We need a tyre for the driven wheels of a robotic mower, two per machine and 40,000 a year. It has to grip wet grass on a 40% slope, yet run quietly over paving to the dock.

The rim is glass-filled nylon, 185 mm across at its outer end and 186.6 at its inner end. It runs from 4.5 to 48 mm inward of the tyre's outer face, and its outer edge is rounded to a 2 mm radius. The rim's outer end face is free for you from 88 mm radius outward; a trim ring fills the space inside that.

Overall diameter must be 222 mm, because gearing and ground clearance rest on it, and width 48 mm. Each wheel carries 44 N and drives with up to 7 N m. Expect sun, mud and a hose.

Grip on wet grass needs lugs that dig in, and 7 N m must not turn the tyre on its rim. A TPE grade that bonds to nylon is moulded straight over the wheel, so there is no glue and no separate fitting. It also wraps the rim's outer end face down to 88 mm radius, which covers the edge of the bond.

The carcass is about 6 mm thick, to a radius of 99 mm. From there the lugs stand 12 mm high to reach 222 mm. They narrow from about 8 mm to 3 mm at the tip, so they press into turf.

There are 18 lugs in each of two rows, staggered by 10°. On paving, a single row at 20° would let the wheel drop about 1.4 mm between tips; at 10° it drops 0.3 mm. The mould parts between the rows and opens along the axle; 1.5° of draft from there to each end lets the lugs leave it.

The part in build123d (millimetres):

```python
"""Tyre."""

import math
from build123d import *

AXLE_Z = 111
TYRE_R, TYRE_W, TYRE_BORE, LUGS, LUG_ROOT, LUG_TIP = 99, 48, 88, 18, 9, 3
RIM_R = 93
RIM_FACE = -4.5


def outline(corners, grow=0):
    """A closed wire of lines and corner arcs, grown outward."""
    points = [Vector(*c[:2]) for c in corners]
    sense = math.copysign(1, sum(a.cross(b).Z for a, b in zip(points, points[1:] + points[:1])))
    turns = []
    for k, corner in enumerate(corners):
        a, b = (points[k] - points[k - 1]).normalized(), (points[(k + 1) % len(points)] - points[k]).normalized()
        tip = points[k] + (a + b).cross(Vector(0, 0, sense)) * (grow / (1 + a.dot(b)))
        r = max(corner[2] + grow * sense * math.copysign(1, a.cross(b).Z), 0.3) if corner[2:] and corner[2] else 0
        half = math.acos(max(-1, min(1, a.dot(b)))) / 2
        turns.append([tip - a * r * math.tan(half), tip + (b - a).normalized() * r * (1 / math.cos(half) - 1), tip + b * r * math.tan(half)] if r else [tip])
    edges = []
    for turn, following in zip(turns, turns[1:] + turns[:1]):
        edges += [Edge.make_three_point_arc(*turn)] if len(turn) > 1 else []
        edges.append(Edge.make_line(turn[-1], following[0]))
    return Wire(edges)


def prism(corners, z0, z1, draft=1, grow=0, on=Plane.XY):
    """An outline at z0, drawn to z1 and leaning in by its draft."""
    if not draft:
        return Solid.extrude(Face(on.offset(z0) * outline(corners, grow)), on.z_dir * (z1 - z0))
    straight = prism(corners, z0, z1, 0, grow, on)
    sides = [face for face in straight.faces() if abs(face.normal_at().dot(on.z_dir)) < 0.5]
    return straight.draft(sides, on.offset(z0), draft * math.copysign(1, z1 - z0))


middle = -TYRE_W / 2
profile = [(TYRE_BORE + 0.1, 0), (TYRE_R - 0.4, 0, 1.5), (TYRE_R, middle), (TYRE_R - 0.4, -TYRE_W, 1.5), (RIM_R + 0.3, -TYRE_W), (RIM_R - 0.5, RIM_FACE, 2), (TYRE_BORE, RIM_FACE)]
lug = [(TYRE_R - 2, -LUG_ROOT / 2), (AXLE_Z, -LUG_TIP / 2), (AXLE_Z, LUG_TIP / 2), (TYRE_R - 2, LUG_ROOT / 2)]
with BuildPart() as tyre:
    with BuildSketch(Plane.XZ):
        add(Face(outline(profile)))
    revolve(axis=Axis.Z)
    for end, start in ((-1, 0), (1 - TYRE_W, 180 / LUGS)):  # two staggered rows
        with PolarLocations(0, LUGS, start):
            add(prism(lug, middle, end, 1.5))

result = tyre.part
```
